Cables pass through the middle of a robot joint whose motor shaft spins round them at 3,200 rpm. A guard turning slowly with the joint's output must keep them apart. It also carries the output's encoder ring.

Heights are from the rear face of the output bearing's web:
- The web is 7 mm thick with a 25.03 mm bore; the guard is bonded there.
- A lip seal, 30 × 37 × 4 mm, turns with the motor shaft at 34 to 38 mm. It holds back gear grease.
- The motor shaft's bore is 35 mm behind the seal.
- The encoder ring, bore 25.03 mm, rests on a shoulder at 181.5 mm, held to ±0.05 mm.
- A 6805 ball bearing, 25 × 37 × 7 mm, sits at 191.5 mm.
- A circuit board's upper face is at 201.5 mm; its edge must not touch the cables.
- Cable ends are up to 10 mm wide, threaded singly.

Two joints per robot: 300 a year.

The seal decides the material. Its lip rubs at π × 0.030 m × 3,200 ÷ 60 = 5 m/s, so the track has to be hard and smooth. Aluminium would wear. The tube is turned from 42CrMo4, its track induction-hardened, and track and seats ground.

A 22 mm bore runs right through, more than twice the widest cable end. At the 25 mm seats that leaves a wall of 1.5 mm, which is enough for a part that carries only the encoder ring and its own bearing.

From the front come a 7 mm seat for the web, then the 30 mm track, 40 mm long, so the lip runs well inside its ends. A taper leads down to 26 mm, which leaves 4.5 mm to the spinning shaft all round. The step from 26 to 25 mm is the encoder's shoulder. The bearing's seat behind it is 0.01 mm over size, for a light grip.

The tube ends 2 mm above the board, so the cables never meet its edge. Its length is 210.5 mm.

CAD program (CadQuery, mm):

```python
"""Cable tube 50. z points to the rear; the web's rear face, from which the brief measures, lies at z = 33."""

import math
import cadquery as cq


JOURNAL_GRIP = 0.01                          # the tube's rear seat is so much larger than its bearing's bore
FRONT = 8
ROTOR_BEARING_W, SHAFT_SEAL_W, SPRING_H = 7, 4, 1.5
GROOVE_W = 1.3
GROOVE_LAND = 1.7
WEB_T, BOSS_PILOT = 7, 3                     # the output bearing's web; its recess, which centres the flexspline
END_PLATE_T = 10
END_PLATE_PILOT = 3
BOARD_T = 2
BOARD_POST = 8
CARRIER_WEB = 4

# One size of joint; the heights of its stack follow from the sizes of its parts.
bearing_w = 28
cup, teeth_w = 56, 22
stack, winding = 46, 8
tube_d, tube_seal_w, tube_end, tube_bore = 30, 4, 25, 22
brake_h = 24

z_back = FRONT + bearing_w
z_gear = z_back + 1 + cup
z_boss = z_back - BOSS_PILOT
z_teeth = z_gear - 1 - teeth_w
z_nose = z_teeth - GROOVE_W - GROOVE_LAND
z_spring = z_gear + SHAFT_SEAL_W + 1
z_bearing = z_spring + SPRING_H
z_wall = z_bearing + ROTOR_BEARING_W
z_stack = z_wall + 1 + winding
z_stack_end = z_stack + stack
z_pilot = z_stack_end + winding + 1
z_case = z_pilot + END_PLATE_PILOT
z_plate = z_case + END_PLATE_T
z_brake = z_plate + brake_h
z_tail = z_brake + 6
z_reader = z_brake + 11
z_shelf = z_reader + BOARD_T + CARRIER_WEB
z_board = z_shelf + BOARD_POST


def chamfered(profile):
    """The corners (r, z) of a turned profile; a third number breaks that corner."""
    corners = []
    for before, here, after in zip(profile[-1:] + profile[:-1], profile, profile[1:] + profile[:1]):
        for other in (before, after) if len(here) > 2 else (None,):
            share = here[2] / math.dist(here[:2], other[:2]) if other else 0
            corners.append(tuple(h + (o - h) * share for h, o in zip(here[:2], other or here)))
    return corners


def seal_track():
    """From and to, on the cable tube."""
    return z_boss, z_nose + tube_seal_w + 2


def cable_tube_profile():
    """From the output bearing's web, past the seal's track, to the shoulder that sets the encoder ring's height."""
    bore, end, body, track, z0, z1 = tube_bore / 2, tube_end / 2, tube_end / 2 + 0.5, tube_d / 2, z_boss - WEB_T, z_board + 4
    journal, z_track = (tube_end + JOURNAL_GRIP) / 2, seal_track()[1]
    return [(bore, z0, 0.3), (end, z0, 0.3), (end, z_boss), (track, z_boss), (track, z_track), (body, z_track + 3 * (track - body)), (body, z_tail + 1), (journal, z_tail + 1), (journal, z1, 0.3), (bore, z1, 0.3)]


def make_cable_tube():
    return (
        cq.Workplane("XZ")
        .polyline(chamfered(cable_tube_profile()))
        .close()
        .revolve(360, (0, 0, 0), (0, 1, 0))
    )


result = make_cable_tube()
```
